A gas tube cartridge plugs into a bay of a surge protective device and is drawn out by hand. This cover encloses it and is its grip. Sizes are in mm; depths count forward from the rail's face, heights from its middle.

- Bays lie at 17.8 pitch. The half height is 21.8 at the floor (depth 13), 22 at 29, 24.6 at 30 and 29 from 43 to 44. The floor's middle is sunk to depth 10; this recess has a half height of 13.8 at depth 13 and 12.9 at 10.
- Guide ribs above and below, at depths 29 to 42, measure 15.3 across their outer faces.
- On the side at the device's flank, the base has two skirts in the bay, 1.4 thick and centred 6.85 from the bay's middle. They run from heights ±11 to the bay's top and bottom and reach forward to depth 15.5.
- The board's plate, at depth 45, has a 46 high window. It must hold the cartridge in.
- The carrier inside is 15.4 x 40.6 and ends at depth 53.2. Its barbs, 7 wide, lie at depths 16 to 19 and reach heights ±20.95.
- Pull: 60 N.
- Everything stays within depth 70.
- V-0, finger-safe, damp rooms, -5 to 60 °C.
- 50,000 a year.

The cover must pass the plate's window where it is gripped, yet be held by the plate. So a nose 45 mm high stands out to depth 59.3, and wings at its root reach 28.75 mm from the middle. They lie 1 mm behind the plate and overlap it by 28.75 - 23 = 5.75 mm.

I mould it in unfilled PA6 V0, which gives by about 0.55 mm as it snaps over the barbs. Windows of 7.5 x 3.5 mm catch them. Notches in the rear corners take the base's skirts, part each catch from the side walls, so it bends more easily, and vent the cartridge.

Polyamide swells in damp, so the body has 0.25 mm of room above and below: 0.5 / 43 = 1.2 %. The 17.6 mm width leaves 0.2 mm to the next cartridge. The wings are hollow from behind, and their 1 mm cheeks run over the guide ribs with 0.15 mm of play. Two inner ribs stop the carrier. A strip for the type label lies 0.25 mm back.

The model, in OpenSCAD:

```openscad
// Neutral cover.

$fn = 96;

DRAFT = 0.55;
SLACK = 0.25;
WALL = 1.5;
SLOPE = tan(DRAFT);
PITCH = 17.8;
SHOULDER = -44;
BAY_FLOOR = -13;
PLINTH = -10;
WING = 29;
BAY = [[SHOULDER, WING], [SHOULDER + 1, WING], [-30, 24.6], [-29, 22], [BAY_FLOOR, 21.8], [BAY_FLOOR, 13.8], [PLINTH, 12.9]];
SKIRT_X = 6.85;
SKIRT_Z = 17;
SKIRT_L = 12;
SKIRT_H = 5.5;
COVER_W = PITCH - 0.2;
COVER_T = 1;
NOSE_H = 45;
NOSE_EDGE = -58.2;
NOSE_CROWN = -59.3;
NOSE_R = 0.8;
LABEL_Z = -16;
BORE_X = COVER_W / 2 - COVER_T;
BORE_Z = 20.45;
CARRIER_FRONT = -53.2;
BARB_Y = -16;
BARB_W = 7;
BARB_L = 3;
eps = 0.01;


// An upper half outline, lowered by less, and its mirror image.
function both_halves(points, less = 0) = concat(
    [for (p = points) [p[0], p[1] - less]],
    [for (i = [len(points) - 1 : -1 : 0]) [points[i][0], less - points[i][1]]]
);


// Extrudes a (y, z) profile along x, to both sides of the middle.
module across(width) {
    rotate([90, 0, 90])
        linear_extrude(height = width, center = true)
            children();
}


// Drafted rectangular ribs or pockets at (x, z) places.
// They start at y and run to the front, or to the rear if amount is negative.
module blocks(y, places, w, h, amount) {
    length = abs(amount);
    root = [w + 2 * eps * SLOPE, h + 2 * eps * SLOPE];
    tip = [w - 2 * length * SLOPE, h - 2 * length * SLOPE];
    for (p = places)
        translate([p[0], y, p[1]])
            rotate([90 * sign(amount), 0, 0])
                translate([0, 0, -eps])
                    linear_extrude(height = length + eps, scale = [tip[0] / root[0], tip[1] / root[1]])
                        square(root, center = true);
}


// The crowned nose that stands in the board's 46 window (DIN 43880).
// It reaches 1 behind the shoulder, into the bay.
module nose_section(inset = 0) {
    edge = NOSE_H / 2 - (SHOULDER - NOSE_EDGE - inset) * SLOPE;
    rise = NOSE_EDGE - NOSE_CROWN;
    r = (edge * edge + rise * rise) / (2 * rise);
    half = asin(edge / r);
    steps = 32;
    polygon(concat(
        [for (i = [0 : steps])
            let (a = half * (1 - 2 * i / steps))
            [NOSE_CROWN + inset + r * (1 - cos(a)), r * sin(a)]],
        [[SHOULDER + 1, -NOSE_H / 2 - SLOPE], [SHOULDER + 1, NOSE_H / 2 + SLOPE]]
    ));
}


module rounded_nose(inset = 0) {
    offset(r = NOSE_R)
        offset(delta = -NOSE_R)
            nose_section(inset);
}


// The room inside a cover, with two ribs that stop the carrier
module cover_hollow() {
    difference() {
        intersection() {
            across(2 * COVER_W) {
                nose_section(WALL);
                translate([SHOULDER, -NOSE_H / 2])
                    square([PLINTH - SHOULDER + eps, NOSE_H]);
            }
            blocks(PLINTH, [[0, 0]], 2 * BORE_X, 2 * BORE_Z, PLINTH - NOSE_CROWN);
        }
        blocks(NOSE_EDGE, [[0, 19], [0, -19]], 1.1, 4, NOSE_EDGE - CARRIER_FRONT);
    }
}


// Notches in a cartridge's rear corners: they take the base's skirts and vent it to the rear
module skirt_rooms() {
    blocks(PLINTH, [for (a = [1, -1], b = [1, -1]) [a * SKIRT_X, b * SKIRT_Z]],
        2 * (BORE_X - SKIRT_X), SKIRT_L + 1, SKIRT_H + 0.3);
}


module cover_section() {
    difference() {
        rounded_nose();
        translate([NOSE_EDGE, LABEL_Z - 5])  // the type label's strip lies a little back
            square([6, 10], center = true);
    }
    rounded_nose(0.25);
    polygon(both_halves(BAY, SLACK));  // room for the polyamide to swell
}


difference() {
    across(COVER_W)
        cover_section();

    // the wings are cored from behind; their cheeks run on the base's guide ribs
    blocks(BAY[3][0], [for (s = [1, -1]) [0, s * (BAY[3][1] - SLACK + 5)]],
        2 * BORE_X, 10, BAY[3][0] - SHOULDER - WALL);

    cover_hollow();
    skirt_rooms();

    // snap windows
    translate([0, BARB_Y - BARB_L / 2, 0])
        cube([BARB_W + 2 * SLACK, BARB_L + 2 * SLACK, 2 * WING], center = true);
}
```
